- Housing for the drive that turns a dry ice nozzle.
- Datum: nozzle axis at the front cover's outer face; x sideways, y back, z up, mm.
- Cover: 10 thick, six M4 screws at x ±26.5, z 25.5, -21, -67.5; 4 mm dowels at x -30, z 16 and x 30, z -59.
- Spindle on the axis: gear 54 across at y 14 to 22; rear bearing 25 x 37 x 7 from y 36, with 0.2 of end float.
- Parallel axis at z -47: pinion 44 across; 4 mm motor plate at y 23 to 27, M3 screws at x ±24; motor 32 across, to y 85.
- Hose inlet: 34 mm spigot, y 54 to 70, three M4 screws on a 42 circle.
- Side plates, 3 thick, on x ±21.1 from y 52 back; M4 screws at y 61, z -26 and -62.
- Guide rod: its eye, 13 across, turns between the side plates at y 62, z -73.5.
- Let in from the side at x -35: M8 plug over the port to the nozzle tube's screws, y 28.5, z 0; earthing brush in an 8 mm holder under an M10 x 1 cap, y 48, z 0; M5 vent valve, y 48, z 12; motor socket M10 x 0.75, y 44, z -33.
- The arm's tip swings behind y 89.5; with the arm raised, its shoulder reaches forward to y 79, below z -67.5.
- 16 bar pushes the cover forward with 500 N, and the inlet back with up to 1000 N.
- Cools by 50 K; melt water gets in.
- Ten a year.

Ten a year, with many bores that must line up, means milling from solid. Aluminium 6061-T6 keeps the head light, and anodising protects it from melt water. The film insulates, so the brush holder's bore and the motor socket's thread are masked: the earth runs through both.

The block is 70 wide and 110 high. The gear room opens to the front, with radii of 28 and 24 round gears of 27 and 22, so rooms, ledge and bearing seat are cut from one side. A groove round the room takes a sealing cord.

The bearing seat is 37.025: aluminium shrinks about 37 x 13e-6 x 50 = 0.024 more than the steel ring. Its floor lies at y 43.2, 7.2 behind the bearing's front face, which gives the float.

Behind y 52 the block's lower part narrows to 42.2, so the side plates lie within its width. The motor's 33 mm bore runs to y 86 in a thin-walled pod that ends at 88, 1.5 short of the arm's tip.

A threaded drain opens at the gear room's lowest point. The inlet's three M4 threads carry up to about 330 N each.

The model, in CadQuery:

```python
"""Head body."""

import math
import cadquery as cq


def sin(angle):
    return math.sin(math.radians(angle))


def cos(angle):
    return math.cos(math.radians(angle))


def tan(angle):
    return math.tan(math.radians(angle))


def ring_of(r, count, start=0):
    return [(r * cos(start + 360 * k / count), r * sin(start + 360 * k / count)) for k in range(count)]


PX = (1, 0, 0)
PY = (0, 1, 0)
NY = (0, -1, 0)
PZ = (0, 0, 1)
SIDES = (1, -1)
COARSE = {2: 0.4, 2.5: 0.45, 3: 0.5, 4: 0.7, 5: 0.8, 6: 1, 8: 1.25}
BEARINGS = {"6805": (25, 37, 7, 28.8)}  # bore, outside, width, inner ring
LEAD_IN = 0.5
END_PLAY = 0.2  # of the spindle: the rear bearing's seat is deeper by as much, so that the two bearings are never clamped against each other
DOWEL = 4
DOWEL_GRIP = 0.02
CORD_GROOVE = 1.6
CORD_DEPTH = 0.9
CORD_OFFSET = 1.75
POCKET_R = 6.5
HEAD_X = 35
HEAD_TOP = 34
HEAD_BOTTOM = -76
HEAD_L = 70
HEAD_COVER = 10
NOTCH_Y, NOTCH_Z, TONGUE_X, TONGUE_BOTTOM, HEAD_EDGE = 52, -10, 21.1, -66.5, 1
CHEEK_SCREWS = ((61, -26), (61, -62))
HEAD_SCREWS = [(side * 26.5, z) for side in SIDES for z in (25.5, -21, -67.5)]
HEAD_DOWELS = ((-30, 16), (30, -59))
HEAD_MODULE = 1
SPINDLE_TEETH = 52
PINION_TEETH = 42
PINION_Z = -HEAD_MODULE * (SPINDLE_TEETH + PINION_TEETH) / 2
GEAR_ROOM_R, GEAR_ROOM_Y, PINION_ROOM_R, EAR_X, EAR_R, CUSP_R, HEAD_PLATE_T = 28, 23, 24, 24, 6, 4, 4
LEDGE_Y = GEAR_ROOM_Y + HEAD_PLATE_T
MOTOR_ROOM, LEAD_WAY, POD_WALL = (33, 86), (-13, -33, 8), 2  # diameter and floor; x, z and diameter
DRAIN_Y = 18
DRAIN_THREAD = (5, 4)
REAR_BEARING_Y = 36
COLD_PLAY = 0.025  # the aluminium seats of the head's three bearings shrink by up to as much more than the steel rings in the dry ice's cold
VENT_D, VENT_Y, VENT_Z, VENT_ROOM_Y, VENT_LIP_D, HEAD_SOCKET_Y = 33, 48, 12, 52.5, 22, 44
LOCK_Y = 28.5
HEAD_HOLLOWS = (25.5, 24.5, 14, 38)
INLET_D = 34
INLET_Y = 54
INLET_PCD = 42
M8_PANEL = (10, 0.75)  # IEC 61076-2-104
HOLDER_D = 8
BRUSH_CAP = (10, 1, 5)


def section(y):
    """A workplane across the head at y, drawn in x, z; it extrudes towards -y."""
    return cq.Workplane("XZ", origin=(0, y, 0))


def discs(d, start, end, *centres):
    return section(start).pushPoints(centres).circle(d / 2).extrude(start - end)


def blended(shape, r, *corners):
    """Rounds the edges along y that lie nearest to these points in x, z."""
    edges = shape.edges("|Y")
    nearest = [edges.edges(cq.selectors.NearestToPointSelector((x, 0, z))).val() for x, z in corners]
    return shape.newObject(nearest).fillet(r)


def turned(plane, *points):
    """Revolves a half section, from diameters and heights, about the plane's y axis."""
    return cq.Workplane(plane).polyline([(d / 2, h) for d, h in points]).close().revolve(360, (0, 0, 0), (0, 1, 0))


def drill(points, along, d, depth, kind="drill", through=False, fine=0):
    """A pattern of like holes. depth is that of the full diameter or the thread."""
    # Diameter and depth of the drill that opens it
    core, floor = d, depth
    if kind == "tap":
        pitch = fine or COARSE[d]
        core, floor = round(d - pitch + 0.001, 1 if d > 3 else 2), depth + 2 * pitch
    elif kind == "ream":
        core, floor = round(d - (0.2 if d <= 13 else 0.5), 1), depth + 0.5
    pilot = [(core, depth), (core, floor)] if kind != "drill" else []
    end = [(0, depth)] if through else [*pilot, (0, floor + core / 2 / tan(59))]
    tool = turned("XZ", (0, 0), (d, 0), (d, depth), *end).val()
    return cq.Workplane().newObject([tool.moved(cq.Plane(point, normal=along).location) for point in points])


EARS = [(side * EAR_X, PINION_Z) for side in SIDES]


def pinion_room(start, end, grown=0):
    room = discs(2 * (PINION_ROOM_R + grown), start, end, (0, PINION_Z)).union(discs(2 * (EAR_R + grown), start, end, *EARS))
    return blended(room, CUSP_R - grown, *[(x, z + side * (EAR_R + grown)) for x, z in EARS for side in SIDES])


def gear_room(start, end, grown=0):
    room = pinion_room(start, end, grown).union(discs(2 * (GEAR_ROOM_R + grown), start, end, (0, 0)))
    return blended(room, CUSP_R - grown, *[(side * GEAR_ROOM_R / 4, PINION_Z / 2) for side in SIDES])


def cord_groove(start, end):
    """The groove for the O-ring cord round the gear room."""
    return gear_room(start, end, CORD_OFFSET + CORD_GROOVE / 2).cut(gear_room(start, end, CORD_OFFSET - CORD_GROOVE / 2))


REAR_SEAT_END, POD_END = REAR_BEARING_Y + BEARINGS["6805"][2] + END_PLAY, MOTOR_ROOM[1] + POD_WALL
COLD_SEAT_D = BEARINGS["6805"][1] + COLD_PLAY
INLET_SCREWS = ring_of(INLET_PCD / 2, 3, 30)
HEAD_HOLES = {
    "cover screws": ([(x, HEAD_COVER, z) for x, z in HEAD_SCREWS], PY, 4, 12, "tap"),
    "dowels": ([(x, HEAD_COVER, z) for x, z in HEAD_DOWELS], PY, DOWEL - DOWEL_GRIP, 6, "ream"),
    "motor plate": ([(x, LEDGE_Y, z) for x, z in EARS], PY, 3, 7.5, "tap"),
    "motor leads": ([(LEAD_WAY[0], LEDGE_Y, LEAD_WAY[1])], PY, LEAD_WAY[2], MOTOR_ROOM[1] - LEDGE_Y - POD_WALL),
    "inlet screws": ([(x, HEAD_L, z) for x, z in INLET_SCREWS], NY, 4, 8.5, "tap"),
    "lightening holes": ([(side * HEAD_HOLLOWS[0], HEAD_L, HEAD_HOLLOWS[1]) for side in SIDES], NY, *HEAD_HOLLOWS[2:]),
    "vent": ([(-HEAD_X, VENT_Y, VENT_Z)], PX, 2.5, HEAD_X - VENT_D / 4, "drill", True),
    "vent valve": ([(-HEAD_X, VENT_Y, VENT_Z)], PX, 5, 5.5, "tap"),
    "brush holder": ([(-HEAD_X, VENT_Y, 0)], PX, HOLDER_D, HEAD_X - VENT_D / 2 + 1, "ream", True),
    "brush cap": ([(-HEAD_X, VENT_Y, 0)], PX, BRUSH_CAP[0], BRUSH_CAP[2], "tap", False, BRUSH_CAP[1]),
    "drain": ([(0, DRAIN_Y, HEAD_BOTTOM)], PZ, DRAIN_THREAD[0], PINION_Z - PINION_ROOM_R - HEAD_BOTTOM + 0.5, "tap", True),
    "port to the tube's screws": ([(-HEAD_X, LOCK_Y, 0)], PX, 8, HEAD_X - COLD_SEAT_D / 2 + 0.5, "tap", True),
    "motor socket": ([(-HEAD_X, HEAD_SOCKET_Y, LEAD_WAY[1])], PX, M8_PANEL[0], HEAD_X + LEAD_WAY[0] - LEAD_WAY[2] / 2, "tap", False, M8_PANEL[1]),
    **{("cheek screws", side): ([(side * TONGUE_X, y, z) for y, z in CHEEK_SCREWS], (-side, 0, 0), 4, 8.5, "tap") for side in SIDES},
}

head = (
    section(HEAD_COVER)
    .center(0, (HEAD_TOP + HEAD_BOTTOM) / 2)
    .rect(2 * HEAD_X, HEAD_TOP - HEAD_BOTTOM)
    .extrude(HEAD_COVER - NOTCH_Y)
    .edges("|Y")
    .fillet(HEAD_EDGE)
)

# The head's rear section, notched for the cheeks
half = [(HEAD_X, HEAD_TOP), (HEAD_X, NOTCH_Z), (TONGUE_X, NOTCH_Z), (TONGUE_X, TONGUE_BOTTOM)]
tongue = section(NOTCH_Y).polyline(half + [(-x, z) for x, z in reversed(half)]).close().extrude(NOTCH_Y - HEAD_L)
tongue = blended(tongue, HEAD_EDGE, *[(side * HEAD_X, HEAD_TOP) for side in SIDES])
tongue = blended(tongue, POCKET_R, *[(side * TONGUE_X, NOTCH_Z) for side in SIDES])

# The motor's rear end and its leads lie in a pod between the cheeks
pod = discs(MOTOR_ROOM[0] + 2 * POD_WALL, HEAD_L, POD_END, (0, PINION_Z)).union(
    discs(LEAD_WAY[2] + 2 * POD_WALL, HEAD_L, POD_END, LEAD_WAY[:2])
)
pod = blended(pod, POCKET_R, *[(LEAD_WAY[0] + side * LEAD_WAY[2] / 2, LEAD_WAY[1] + side * LEAD_WAY[2] / 2) for side in SIDES])

nozzle_bore = turned(
    "XY",
    (0, GEAR_ROOM_Y),
    (COLD_SEAT_D + 2 * LEAD_IN, GEAR_ROOM_Y),
    (COLD_SEAT_D, GEAR_ROOM_Y + LEAD_IN),
    (COLD_SEAT_D, REAR_SEAT_END),  # bearing 6805
    (VENT_D, REAR_SEAT_END),
    (VENT_D, VENT_ROOM_Y),
    (VENT_LIP_D, VENT_ROOM_Y),
    (VENT_LIP_D, INLET_Y),
    (INLET_D, INLET_Y),
    (INLET_D, HEAD_L - LEAD_IN),
    (INLET_D + 2 * LEAD_IN, HEAD_L),
    (0, HEAD_L),
)

body = (
    head.union(tongue)
    .union(pod)
    .cut(gear_room(HEAD_COVER, GEAR_ROOM_Y))
    .cut(pinion_room(GEAR_ROOM_Y, LEDGE_Y))
    .cut(cord_groove(HEAD_COVER, HEAD_COVER + CORD_DEPTH))
    .cut(nozzle_bore)
    .cut(discs(MOTOR_ROOM[0], LEDGE_Y, MOTOR_ROOM[1], (0, PINION_Z)))
)
for holes in HEAD_HOLES.values():
    body = body.cut(drill(*holes))

result = body
```
